- Diesel tank for a mower that works on banks of up to 55 degrees in any direction.
- 21 litres filled, and at least 80 % of that must be drawn with the machine tilted 55 degrees lengthwise or across.
- Stands on a flat steel shelf, held down by a strap. Room: 300 mm long, 260 mm wide, 400 mm high.
- Takes a filler neck over a 50 mm opening, near the rear right corner of the top where the hirer can reach it.
- Takes a rubber-bushed pick-up with level sender in a 28 mm hole. Its straight stem hangs from the top almost to the floor.
- Vibration, sun, diesel; a shield keeps the exhaust's heat off.
- 150 a year, with little money for tooling.

On a slope the fuel runs to one side, and whatever lies below the pick-up is lost. The smaller the floor, the smaller that wedge. So I use the height: 278 × 240 mm on plan and 378 mm tall, with the sender hole in the middle of the top and its stem over the middle of the floor.

Tilted 55 degrees lengthwise, the wedge left behind is 0.5 × 134 × 191 × 230 mm = 2.9 litres. That is 14 % of the fill. Across, it is less.

The wall is 5 mm HDPE, which stands diesel and doesn't rust or crack at welds as a shaking steel tank may. Inside, it holds about 22 litres to the brim.

At 150 a year it is rotomoulded, in a two-part mould that costs far less than one for blow moulding. All edges are rounded to 25 mm, so the powder builds an even wall and the strap lies smoothly. The 50 and 28 mm openings are drilled afterwards.

The model, in build123d:

```python
"""Fuel tank. It holds 21 litres.

x runs forward from the mower's sprocket axle, y to the left from its middle, z up from the shelf.
"""

from build123d import *

FUEL_X, FUEL_Y, FUEL_H, FUEL_WALL, FUEL_NECK = (715, 993), (-225, 15), 378, 5, (772, -168)
FUEL_SENDER = (sum(FUEL_X) / 2, sum(FUEL_Y) / 2)
NECK_HOLE = 50
SENDER_HOLE = 28
FUEL_OPENINGS = [(FUEL_NECK, NECK_HOLE), (FUEL_SENDER, SENDER_HOLE)]


def rod(d, a, b, mode=Mode.ADD):
    way = Vector(b) - Vector(a)
    add(Solid.make_cylinder(d / 2, way.length, Plane(a, z_dir=way)), mode=mode)


def bore(d, a, b):
    rod(d, a, b, Mode.SUBTRACT)


def block(x, y, z, r=0, mode=Mode.ADD):
    solid = Solid.make_box(x[1] - x[0], y[1] - y[0], z[1] - z[0], Plane((x[0], y[0], z[0])))
    add(solid.fillet(r, solid.edges()) if r else solid, mode=mode)


def fuel_body(wall=0.0):
    with BuildPart() as tank:
        block((FUEL_X[0] + wall, FUEL_X[1] - wall), (FUEL_Y[0] + wall, FUEL_Y[1] - wall), (wall, FUEL_H - wall), 25 - wall)
    return tank.part


with BuildPart() as tank:
    add(fuel_body())
    add(fuel_body(FUEL_WALL), mode=Mode.SUBTRACT)
    for at, d in FUEL_OPENINGS:
        bore(d, (*at, FUEL_H), (*at, FUEL_H - FUEL_WALL))

result = tank.part
```
